Road spray must be kept out of a robot's battery box, whose open end is closed by a sheet-metal hatch. Take the middle of the hatch's lower edge as datum. Inside, the hatch is 246 mm wide and 137 mm high, with a 2 mm bend radius along each side. It faces only the cut edges of the box: two 2 mm walls, 226 mm apart over their outsides, a 2 mm floor from 1 to 3 mm up, a 5 mm plate across the top from 132 to 137 mm up, and under the plate a 2 mm flange turned outward from each wall. When screwed on, the hatch stands 3 mm off these edges. It is opened for battery service, and there are 120 hatches a year.

The seal has to meet edges only 2 mm thick, with the hatch free to sit a little off centre. A wide, soft frame suits that better than a cord, so I cut one by laser from self-adhesive closed-cell foam.

It is 4 mm thick and squeezed to 3 mm, a quarter, which lets the edges press in. Outside it measures 238 x 137 mm and stays 4 mm clear of each side wall of the hatch, beyond the bend. The opening is 210 x 117 mm.

The side bands are 14 mm wide and reach 6 mm past the box wall both ways. Top and bottom bands are 10 mm. The upper one covers the plate's whole 5 mm edge and reaches 5 mm below it. The lower one has only 1 mm outside the floor, because the hatch ends there, so height matters most in fitting. The adhesive keeps the frame on the hatch when it is opened.

CAD program (CadQuery, mm):

```python
"""Hatch gasket, drawn free. The origin is the middle of the frame, 68.5 mm above the middle of the hatch's lower edge; y is up, and z runs from the hatch toward the box."""

import cadquery as cq

BASE_Z, BASE_T = 236, 5
BASE_TOP = BASE_Z + BASE_T
BOX_Z = 105
BOX_W = 226
HATCH_GASKET_T = 4

HATCH_Z = BOX_Z - 1

high = BASE_TOP - HATCH_Z


def oblong(width, height, radius):
    """A rounded rectangle."""
    return cq.Sketch().rect(width, height).vertices().fillet(radius).reset()


opening = (
    cq.Workplane("XY")
    .placeSketch(oblong(BOX_W - 16, high - 20, 4))
    .extrude(HATCH_GASKET_T)
)
gasket = (
    cq.Workplane("XY")
    .placeSketch(oblong(BOX_W + 12, high, 2))
    .extrude(HATCH_GASKET_T)
    .cut(opening)
)

result = gasket
```
